- Holds the thumb of a robot hand on the palm plate, and lets it turn from 0 to 120°.
- Datum: z is the turn axis; y points to the palm plate.
- Palm plate: seat at y = 13 mm, in a recess from z = −17.05 to 18.05. Two M2.5 screws come from behind at x = 0, z = −14.5 and 15.5.
- Thumb yoke: z = −7.5 to 6, on a fixed 3 mm pin. Below it sits a 3.8 mm wide spring on an arbor with a 4.5 mm press spigot; above it a spacer and a 2 mm magnet.
- The thumb's two flat cheeks stand 9.2 mm either side of the axis. At 0° the thumb points toward −x, with its cheeks parallel to x and beginning at x = −4 mm; from there it turns away from the palm plate. It must stop at both ends of its turn.
- The turning cord's sheath ends in a ferrule with a 3 mm spigot at (12.0, 6.2, 0), aimed 55° from the x axis, back toward the yoke. Peak thrust 190 N.
- 40 a year, dry indoor use.

The pin needs support on both sides of the yoke, so I mill a C from a 7075 block: two posts 5 mm thick and 8.4 mm wide on a 3 mm back. The upper post is reamed to grip the 3 mm pin, the lower one to 4.5 mm for the arbor. If each post takes half of the 190 N sideways, 95 N × 13 mm bends its foot at about 21 MPa.

Both stops are on this piece, so one set-up chain fixes the whole range. A heel reaching to x = −7.5 meets the rear cheek at 0°. The 4.5 mm tab that holds the ferrule has its end cut on a slant, parallel to the other cheek at 120°. Both faces stand 9.22 mm from the axis, 0.02 mm beyond the cheeks. The inside corners that a cutter goes round have a radius of 2.1 mm. The tab is faced and reamed on an angle plate, because the ferrule lies at 55° to everything else.

The part in build123d (millimetres):

```python
"""Thumb bracket. The core's cheeks stop on its heel with the thumb turned out, and on the slanted end of its tab with the thumb turned in."""

from collections import namedtuple
from math import cos, radians, sin
from build123d import *

PLAY = 0.2  # between faces that turn past each other
LEAD_IN = 0.3
TIGHT = 0.01  # a pin's hole and a fixed bearing's seat are reamed so much under their size
STOP_GAP = 0.02  # left between two shoulders at the end of a joint's range
PITCHES = {1.6: 0.35, 2: 0.4, 2.5: 0.45, 3: 0.5, 4: 0.7, 5: 0.8, 6: 1}
Bush = namedtuple("Bush", "bore outside length flange lip")
SPREAD_BUSH = Bush(3, 4.5, 3, 7.5, 0.75)
Spiral = namedtuple("Spiral", "width thick arbor slot outside turns")
KNUCKLE_SPIRAL = Spiral(2.3, 0.45, 2.4, 0.5, 5.85, 5)
Joint = namedtuple("Joint", "bush core ear cheek sheave magnet wall spiral")
KNUCKLE = Joint(SPREAD_BUSH, 3.6, 6, 7, 4.6, 4, 6.2, KNUCKLE_SPIRAL)
PLATE = 6
FERRULE_SEAT = 3
THUMB_BASE = Pos(-19.5, -13, 34.5) * Rot(0, 18, 0)  # z along the turn axis
THUMB_POSTS = (-17, 13)
POST = 5
TURN_ARBOR = 4.5
TURN_AIM, TURN_FERRULE = 55, (12, -6.3)  # the ferrule points along the tendon's tangent: its angle, and its place in that frame
TURN_RANGE, TURN_HEEL, TURN_TAB = 120, 7.5, 4.5  # the turn's stops on the bracket: reach of the heel, thickness of the ferrule's tab
X, Y, Z = Vector(1, 0, 0), Vector(0, 1, 0), Vector(0, 0, 1)
CUT, KEEP, BASE = Mode.SUBTRACT, Mode.INTERSECT, (Align.CENTER, Align.CENTER, Align.MIN)


def peg(d, at, along, length, mode=Mode.ADD):
    with Locations(Plane(at, z_dir=along)):
        Cylinder(d / 2, length, align=BASE, mode=mode)


def hole(d, at, along, depth, lead_in=0):
    peg(d, at, along, depth, CUT)
    if lead_in:
        with Locations(Plane(at, z_dir=along)):
            Cone(d / 2 + lead_in, d / 2, lead_in, align=BASE, mode=CUT)


def pin_hole(d):
    return max(d - TIGHT, 2)


def thread(d, at, along, depth, pitch=None, drilled=None, male=False):
    """A thread as the product lists it; a blind one is drilled on to that depth."""
    at, pitch = Vector(at), pitch or PITCHES[d]
    return {"male": male, "d": d, "pitch": pitch, "from": tuple(at), "to": tuple(at + Vector(along).normalized() * depth), **({"drilled": drilled} if drilled else {})}


def tap(threads):
    for t in threads:
        way = Vector(t["to"]) - Vector(t["from"])
        hole(t["d"], t["from"], way, way.length)
        if "drilled" in t:
            hole(round(t["d"] - t["pitch"] + 0.001, 2 if t["d"] <= 3 else 1), t["from"], way, t["drilled"])


def block(x0, x1, y0, y1, z0, z1, mode=Mode.ADD, at=Location()):
    with Locations(at * Pos((x0 + x1) / 2, (y0 + y1) / 2, (z0 + z1) / 2)):
        Box(abs(x1 - x0), abs(y1 - y0), abs(z1 - z0), mode=mode)


def outline(*corners):
    """A flat face; a corner is (a, b), or (a, b, radius) where it is rounded."""
    face = Face(Wire.make_polygon([c[:2] for c in corners]))
    for a, b, radius in (c for c in corners if len(c) > 2):
        face = face.fillet_2d(radius, [face.vertices().sort_by_distance((a, b, 0))[0]])
    return face


def disc(radius, a=0, b=0):
    return Face(Wire.make_circle(radius, Plane((a, b, 0))))


def panel(a0, a1, b0, b1, radius=0):
    return outline(*((a, b, radius) if radius else (a, b) for a, b in ((a0, b0), (a1, b0), (a1, b1), (a0, b1))))


def joined(*faces):
    with BuildSketch() as sketch:
        for face in faces:
            add(face if face.normal_at().Z > 0 else -face)
    return sketch.sketch.face()


def along_y(face, y0, y1, mode=Mode.ADD, at=Location()):
    """Extrudes a face that is drawn in (x, z)."""
    extrude(at * Plane.XZ.offset(-y0).location * face, y1 - y0, dir=Plane(at).y_dir, mode=mode)


def along_z(face, z0, z1, mode=Mode.ADD, at=Location()):
    extrude(at * Pos(0, 0, z0) * face, z1 - z0, dir=Plane(at).z_dir, mode=mode)


def point(frame, *xyz):
    return (frame * Pos(*xyz)).position


def way(frame, direction):
    return point(frame, *direction) - frame.position


def ear_face(joint):
    return joint.core + joint.bush.length


BRACKET_SEAT = -THUMB_BASE.position.Y
BRACKET_THREADS = [thread(2.5, (0, BRACKET_SEAT, z + POST / 2), -Y, 6, drilled=7.5) for z in THUMB_POSTS]
TURN_SEAT = Rot(0, 0, TURN_AIM) * Plane((*TURN_FERRULE, 0), z_dir=-X).location
THUMB_CORE_HALF = ear_face(KNUCKLE) + PLAY + 2.4

(s, v), low, high, a, b = TURN_FERRULE, THUMB_POSTS[0], THUMB_POSTS[1] + POST, 4.2, 3.5
cheek, slant, front, end = THUMB_CORE_HALF + STOP_GAP, radians(TURN_AIM + 90 - TURN_RANGE), s - TURN_TAB, v - 2.6
knee, nose = (front * cos(slant) - cheek) / sin(slant), (cheek + end * sin(slant)) / cos(slant)
with BuildPart() as part:
    along_z(outline((nose, end), (s, end), (s, 8), (front, 8), (front, knee, 2.1)), -b, b, at=Rot(0, 0, TURN_AIM))
    block(-20, 20, 0, BRACKET_SEAT, low, high, KEEP)
    block(-TURN_HEEL, a, cheek, BRACKET_SEAT, -b, b)
    fillet(part.edges().filter_by(Axis.Z).sort_by_distance((0, cheek, 0))[0], 2.1)
    along_y(outline((-a, low), (a, low), (a, high), (-a, high), (-a, b, 2.1), (-TURN_HEEL, b), (-TURN_HEEL, -b), (-a, -b, 2.1)), BRACKET_SEAT - PLATE / 2, BRACKET_SEAT)
    for z in THUMB_POSTS:
        along_z(joined(panel(-a, a, 0, BRACKET_SEAT), disc(a)), z, z + POST)
    hole(pin_hole(SPREAD_BUSH.bore), (0, 0, high), -Z, POST, LEAD_IN)
    hole(TURN_ARBOR, (0, 0, low), Z, POST)
    hole(FERRULE_SEAT, TURN_SEAT.position, way(TURN_SEAT, Z), s - nose)
    tap(BRACKET_THREADS)

result = part.part
```
